Needed: 3,000 output gears a year for an oil-splashed 1:1 bevel drive at 90 degrees. Distances run along the gear's axis from the crossing point of the shafts.

- It meshes with a pinion of 18 straight teeth, module 4, 20 degrees, 16 mm face, with its cone tip at the crossing point. Backlash is 0.2 mm.
- It carries 158 N m at 1,800 rpm in both directions. Tooth load is 5.2 kN, with 1.3 kN of thrust away from the crossing point.
- Shaft seat: 26.04 mm, with a 31 mm collar whose face is at 27.5 mm.
- Key: 6.35 mm square, 28.6 mm long, its top 15.78 mm from the axis.
- A bearing cone at 58 mm takes the thrust on its back face, 37 mm across.
- The gear goes into the box through a 78 mm bore.

Equal speed and crossing axes call for a twin of the pinion's teeth: 18 teeth on a 45 degree pitch cone. The tips are trimmed to 76 mm, which passes the 78 mm bore.

The teeth need a hard surface over a tough core, so the gear is forged in 20MnCr5 with stock on the flanks, then finished, carburised and lapped with its pinion. Each flank is eased by 0.02 mm at both ends and at the tip, to keep the load near the middle.

The hub reaches from the collar to the bearing, so thrust passes straight through with no spacer. That gives a 30.5 mm long bore, 0.04 mm tight on the shaft.

The keyway is the weak place. Its top is 15.93 mm from the axis, leaving 6.3 mm of rim under the tooth root at the small end, about one tooth depth. Its corners lie under two teeth. The 44 mm hub leaves 6.1 mm over it.

CAD program (FreeCAD, mm):

```python
"""Mitre gear. The origin is the apex of the pitch cone. The keyway's corners lie under two teeth, with a whole tooth depth of rim over it."""

from math import acos, asin, atan, cos, pi, radians, sin, sqrt, tan
import FreeCAD as App
import Part
from FreeCAD import Vector

INCH = 25.4
LEAD = 0.5
MODULE, TEETH, PRESSURE_ANGLE, FACE, BACKLASH = 4, 18, 20, 16, 0.2
CROWN, TIP_RELIEF = 0.02, 0.02  # taken off each flank at toe and heel, and at the tip
GEAR_D, GEAR_FRONT, GEAR_BACK = 76, 27.5, 40
GEAR_BORE, GEAR_LEAD, HUB_D, HUB_END, HUB_R = 26, 1, 44, 58, 3
PITCH_CONE = radians(45)
CONE_DISTANCE = MODULE * TEETH / 2 / sin(PITCH_CONE)
MID_FACE = CONE_DISTANCE - FACE / 2
TIP_CONE = PITCH_CONE + atan(MODULE / CONE_DISTANCE)
ROOT_CONE = PITCH_CONE - atan(1.25 * MODULE / CONE_DISTANCE)
BASE_CONE = asin(sin(PITCH_CONE) * cos(radians(PRESSURE_ANGLE)))
KEY_W = INCH / 4
KEY_PLAY = 0.05
KEYSEAT_W = KEY_W + KEY_PLAY / 2
key_floor = lambda d: (sqrt(d**2 - KEY_W**2) - KEY_W) / 2
KEYWAY_R = 0.5
KEY_FLOOR = key_floor(GEAR_BORE)
KEY_TOP = KEY_FLOOR + KEY_W + 0.15


def half_section(*corners):
    """A face to revolve about z, from corners (r, z)."""
    points = [Vector(r, 0, z) for r, z in corners]
    return Part.Face(Part.makePolygon(points + points[:1]))


def ray(cone, turn=0):
    """The unit vector from the gear's apex at that cone angle, turned about the gear's axis."""
    return Vector(sin(cone) * cos(turn), sin(cone) * sin(turn), cos(cone))


def crowning(distance):
    return CROWN * (2 * (distance - MID_FACE) / FACE) ** 2


def half_gap(cone, distance, stock=0):
    """Half the angle between two flanks at that cone angle and distance from the apex: spherical involutes, crowned and relieved at the tip."""
    roll = lambda a: acos(min(1, cos(a) / cos(BASE_CONE))) / sin(BASE_CONE) - acos(min(1, tan(BASE_CONE) / tan(a)))
    eased = crowning(distance) + TIP_RELIEF * max(0, (cone - PITCH_CONE) / (TIP_CONE - PITCH_CONE)) ** 2 - stock
    return (pi + BACKLASH / MODULE) / (2 * TEETH) + roll(cone) - roll(PITCH_CONE) + eased / (distance * sin(cone))


def spline(points):
    curve = Part.BSplineCurve()
    curve.interpolate(points)
    return curve.toShape()


def gap_section(distance, stock=0):
    """A tooth gap across the pitch line, with a fully round root; stock is what the forging leaves on it."""
    pitch_line, top = ray(PITCH_CONE), TIP_CONE + (0.3 + 2 * stock) / distance
    place = lambda v: v * (distance / v.dot(pitch_line))
    cones = [BASE_CONE + (top - BASE_CONE) * (k / 6) ** 2 for k in range(7)]
    left, right = ([place(ray(a, side * half_gap(a, distance, stock))) for a in cones] for side in (1, -1))
    return Part.Wire([
        spline(left),
        Part.LineSegment(left[-1], right[-1]).toShape(),
        spline(right),
        Part.Arc(right[0], place(ray(ROOT_CONE + stock / distance)), left[0]).toShape(),
    ])


def tooth_gap(stock=0):
    return Part.makeLoft([gap_section(MID_FACE + way * (FACE / 2 + 1), stock) for way in (-1, 0, 1)], True)


def gear_rim():
    """The blank's corners (r, z) from the front face over the tips to the back face."""
    toe, heel = (CONE_DISTANCE - FACE) * sqrt(2), CONE_DISTANCE * sqrt(2)
    toe_tip = toe / (1 + tan(TIP_CONE))
    return [(toe - GEAR_FRONT, GEAR_FRONT), (toe - toe_tip, toe_tip), (GEAR_D / 2, GEAR_D / 2 / tan(TIP_CONE)),
            (GEAR_D / 2, heel - GEAR_D / 2), (heel - GEAR_BACK, GEAR_BACK)]


def hub_outline():
    """Corners (r, z) from the gear's back to the end of its hub, which bears on a cone."""
    return [(HUB_D / 2, GEAR_BACK), (HUB_D / 2, HUB_END - 1), (HUB_D / 2 - 1, HUB_END)]


r, gap = GEAR_BORE / 2, tooth_gap()
section = half_section((r, GEAR_FRONT + GEAR_LEAD), (r + GEAR_LEAD, GEAR_FRONT), *gear_rim(), *hub_outline(), (r + LEAD, HUB_END), (r, HUB_END - LEAD))
gear = section.revolve(Vector(0, 0, 0), Vector(0, 0, 1), 360)
hub_root = [e for e in gear.Edges if isinstance(e.Curve, Part.Circle)
            and abs(e.Curve.Radius - HUB_D / 2) < 1e-4 and abs(e.CenterOfMass.z - GEAR_BACK) < 1e-4]
gear = gear.makeFillet(HUB_R, hub_root)

gear = gear.cut([gap.rotated(Vector(0, 0, 0), Vector(0, 0, 1), 360 * k / TEETH) for k in range(TEETH)])

keyway = Part.makeBox(KEY_TOP, KEYSEAT_W, HUB_END, Vector(0, -KEYSEAT_W / 2, 0))
keyway_corners = [e for e in keyway.Edges if abs(e.CenterOfMass.x - KEY_TOP) < 1e-4 and abs(e.Length - HUB_END) < 1e-4]
gear = gear.cut(keyway.makeFillet(KEYWAY_R, keyway_corners))

result = gear
Part.show(result)
```
